- Covers the live copper core of a water-cooled welding torch and holds it down on a metal shelf.
- Datum: the electrode's axis, on the shelf's top. x points to the hoses, z forward.
- Core in its insulating tray: from x = -13 out past 22, z = -29.5 to 11.5, with rear corners rounded at 6. The core's top is 18 mm up. Hoses leave toward +x.
- The core's round nose, 13 mm across, rises on the axis to 21 mm. A cap turns above it from 21.5 mm.
- M3 screws come up through the shelf at x = -19.5, z = -20 and 3.
- A metal plate stands at x = -24.
- A collar round the hoses starts at x = 22. The shelf spans z = -32 to 14.
- The core carries 300 A and ignition pulses of several kilovolts; the arc is close.
- 100 a year.

It must insulate, stand the arc's heat and press hard, which rules out soft plastics. A mould can't be paid for by 100 pieces, so I mill it from phenolic laminate plate.

It is a block hollowed from below and open toward the hoses. The roof is 3 mm thick, and 2.7 over the core's rear half: it rests on the core at 18 mm and ends at 21, half a millimetre under the cap. A 13.5 mm hole lets the nose through.

The underside stands 0.2 mm off the shelf, so that part of the screws' pull goes into the core. A flat roof wouldn't hold the core down squarely: the screws pull 8.5 mm behind the copper's rear edge, which is at x = -11, so the block would tip by 0.9 degrees until its own rear edge, at -23.8, met the shelf. The core would get 4.3 / 12.8, a third of the pull, all on its rear edge, and the roof's front would lift half a millimetre. So the roof is cut 0.3 mm higher behind the core's middle, at x = 3.5, and presses there. The block still leans on its rear edge, but tips by only 0.4 degrees: that takes 0.1 mm of the step over the copper's rear edge, and lifts the roof's front by little more. The core gets 4.3 / 27.3 of the pull. With 500 N in each screw, that presses with some 160 N, less than on the edge, but 14.5 mm from either end of the copper, so that it resists the hoses' tug both up and down. Both screws are behind the core, where the block is 10.7 mm thick and takes threads 10 mm deep, away from the copper. The side walls are 2.4 mm, since the tray insulates there too. The inner corners, at 5.5, follow the tray with 0.1 mm of room. The step's two front corners are drawn sharp, but may keep the cutter's radius, up to 5.5: over the copper's sides that moves the pressing edge back by 1.2 mm at most.

CAD program (CadQuery, mm):

```python
"""Torch jacket. Its origin lies on the electrode's axis in the shelf's underside, 7 mm below the brief's datum; y points up.

It stands just clear of the shelf, and its roof is stepped, so that its screws press core and insulator down at the core's middle.
"""

import cadquery as cq

PITCH = {2.5: 0.45, 3: 0.5, 4: 0.7, 5: 0.8, 6: 1, 8: 1.25, 10: 1.5, 12: 1.75}
TORCH_ARM_X = (-40, -31)
TILT_PLATE_T = 7
SHELF_Z = (-32, 14)
SHELF_T = 7
SHELF_X = TORCH_ARM_X[1] + TILT_PLATE_T
JACKET_SCREWS = [(-19.5, -20), (-19.5, 3)]
JACKET_X = 22
JACKET_Y = 28
INSULATOR_T = 3
TRAY_WALL = 2
CORE_Y = SHELF_T + INSULATOR_T
CORE_X = (-11, 18)
CORE_Z = (-27.5, 9.5)
CORE_TOP = 25
NOSE_D = 13
ROOF_STEP = 0.3  # keeps the roof off the core's rear half when the screws tip the block


def tapped(body, points, m, depth):
    """Blind threads, with the tap drill's hole beyond them."""
    drill_depth = depth + round(3 * PITCH[m] * 2) / 2
    return body.pushPoints(points).hole(m, depth).pushPoints(points).hole(m - PITCH[m], drill_depth)


def upright(x, y, z):
    """A block that spans x, y and z."""
    return cq.Workplane("XY", origin=(x[0], y[0], z[0])).box(
        x[1] - x[0], y[1] - y[0], z[1] - z[0], centered=False
    )


def round_core(room, end, r, y):
    """The core's plan with room on three sides, drawn out to x = end."""
    (back, _), (far, near) = CORE_X, CORE_Z
    return upright((back - room, end), y, (far - room, near + room)).edges("|Y and <X").fillet(r)


low = SHELF_T + 0.2
jacket = (
    upright((SHELF_X + 0.2, JACKET_X), (low, JACKET_Y), SHELF_Z)
    .edges("|Y")
    .fillet(1)
    .cut(round_core(TRAY_WALL + 0.1, 2 * JACKET_X, 5.5, (low, CORE_TOP)))
    .cut(round_core(TRAY_WALL + 0.1, sum(CORE_X) / 2, 5.5, (CORE_TOP, CORE_TOP + ROOF_STEP)))
    .copyWorkplane(cq.Workplane("ZX", origin=(0, JACKET_Y, 0)))
    .hole(NOSE_D + 0.5, JACKET_Y - CORE_Y)
)
underside = jacket.copyWorkplane(cq.Workplane("XZ", origin=(0, low, 0)))
jacket = tapped(underside, JACKET_SCREWS, 3, 10)

result = jacket
```
